Each quadcopter carries two propellers that turn anticlockwise, seen from above. Please design that propeller; we need 400 a year.

It must lift 42 N at 4,200 rpm from a motor that gives 1.1 N m at its peak, and it spends most of its life hovering at about 16 N. Battery life depends on it, so use the room there is: the next rotor's axis is 566 mm away, and the disc must stay under 560 mm.

The datum is the flat, 25 mm wide face that it sits on. A centring nose 4.97 mm in diameter rises 4 mm from that face. Two M3 screws stand 6 mm either side of the axis, and a flat cap 21 mm across clamps the hub from above. Expect rain and -20 to +50 °C.

A large disc hovers on the least power, so I take 550 mm and two blades, which also pack flat. The tips reach 121 m/s at full speed.

The blade is widest 108 mm out, at 52 mm seen from above. The blade angle falls from 19° at 72 mm to 9° at the tip, as the air meets the faster outer blade more flatly. An ideal 550 mm disc takes 0.81 N m for 42 N at 4,200 rpm. Good moulded blades reach about 75% of that ideal, so I estimate 1.1 N m, which is all that the motor gives. At 70% it would stop at 40 N, so the lift must be tested.

Twisted, thin blades at 400 a year suit injection moulding in PA6-GF30. Thickness runs from 4 mm at the root to 1.2 mm at the tip, and the edges stay 0.8 mm thick so that they fill.

The hub is 25 mm across and 4.4 mm high, so the cap clamps plastic and clears the nose by 0.4 mm. The screw holes are moulded along the line of the blades. The centre is reamed to 5 mm, which removes the sprue and gives the axis on which each propeller is then balanced.

The root is the weak spot: 3.7 N m per blade at full thrust, before centrifugal relief. It needs an overspeed test.

The part in CadQuery (millimetres):

```python
"""Anticlockwise propeller."""

import math
import cadquery as cq

PROP_HUB_R = 12.5
PROP_HUB_H = 4.4
PROP_SCREW_X = 6
PROP_PILOT_D = 5
BLADE = ((5, 9, -9, 0, 4, -1.6), (15, 10, -10, 0, 4, -1.6), (42, 16, -15, 14, 4, 5), (72, 20, -25, 19, 3.7, 7.5),
         (108, 20, -32, 18, 3.4, 8), (150, 17, -26, 15.5, 3, 5.5), (200, 14, -18, 12.5, 2.4, 4),
         (240, 11, -14, 11, 2, 3.5), (262, 5, -12, 10, 1.6, 4.5), (275, -5, -11, 9, 1.2, 6))
BLADE_EDGE = 0.8


def tan(angle):
    return math.tan(math.radians(angle))


def turned(profile):
    """Revolves corners (r, z) about the Z axis."""
    return cq.Workplane("XZ").polyline(profile).close().revolve(360, (0, 0, 0), (0, 1, 0))


def between(rows, x):
    """The row at x, on curves that pass through the given rows and never overshoot them."""
    rates = [[(v - u) / (b[0] - a[0]) for u, v in zip(a, b)] for a, b in zip(rows, rows[1:])]
    slopes = [rates[0], *([2 * p * q / (p + q) if p * q > 0 else 0 for p, q in zip(a, b)] for a, b in zip(rates, rates[1:])), rates[-1]]
    k = max(i for i in range(len(rows) - 1) if rows[i][0] <= x or i == 0)
    h = rows[k + 1][0] - rows[k][0]
    t = (x - rows[k][0]) / h
    return [(1 + 2 * t) * (1 - t) ** 2 * a + t * (1 - t) ** 2 * h * p + t * t * (3 - 2 * t) * b + t * t * (t - 1) * h * q
            for a, b, p, q in zip(rows[k], rows[k + 1], slopes[k], slopes[k + 1])]


def blade_edges(r, hand):
    """Leading and trailing edge (y, z) at radius r, and the thickness between them."""
    _, lead, trail, angle, thick, lift = between(BLADE, r)
    z = PROP_HUB_H / 2 + lift
    return (hand * lead, z), (hand * trail, z - (lead - trail) * tan(angle)), thick


def blade_section(r, hand):
    (y0, z0), (y1, z1), thick = blade_edges(r, hand)
    back = [(y0 + (y1 - y0) * t, z0 + (z1 - z0) * t + BLADE_EDGE / 2 + (thick - BLADE_EDGE) * h) for t, h in ((0, 0), (0.1, 0.62), (0.32, 1), (0.66, 0.68), (1, 0))]
    return (
        cq.Workplane("YZ", origin=(r, 0, 0))
        .spline(back)
        .lineTo(y1, z1 - BLADE_EDGE / 2)
        .lineTo(y0, z0 - BLADE_EDGE / 2)
        .close()
        .val()
    )


BLADE_STATIONS = [BLADE[0][0] + k * (BLADE[-1][0] - BLADE[0][0]) / 27 for k in range(28)]


def propeller(hand):
    """Balanced on its reamed bore, together with the part that it sits on, to G6.3."""
    blade = cq.Workplane(obj=cq.Solid.makeLoft([blade_section(r, hand) for r in BLADE_STATIONS]))
    prop = turned([(0, 0), (PROP_HUB_R - 0.1, 0), (PROP_HUB_R, blade_edges(BLADE[0][0], hand)[0][1]), (PROP_HUB_R - 0.3, PROP_HUB_H - 1), (PROP_HUB_R - 1.5, PROP_HUB_H), (0, PROP_HUB_H)])
    prop = prop.union(blade).union(blade.rotate((0, 0, 0), (0, 0, 1), 180))
    screw_hole = turned([(0, 0), (1.7, 0), (1.6, PROP_HUB_H), (0, PROP_HUB_H)])
    for x in (-PROP_SCREW_X, PROP_SCREW_X):
        prop = prop.cut(screw_hole.translate((x, 0, 0)))
    bore = cq.Workplane("XY").circle(PROP_PILOT_D / 2).extrude(PROP_HUB_H)  # takes the sprue away, and fits the shaft's nose
    return prop.cut(bore)


result = propeller(1)
```
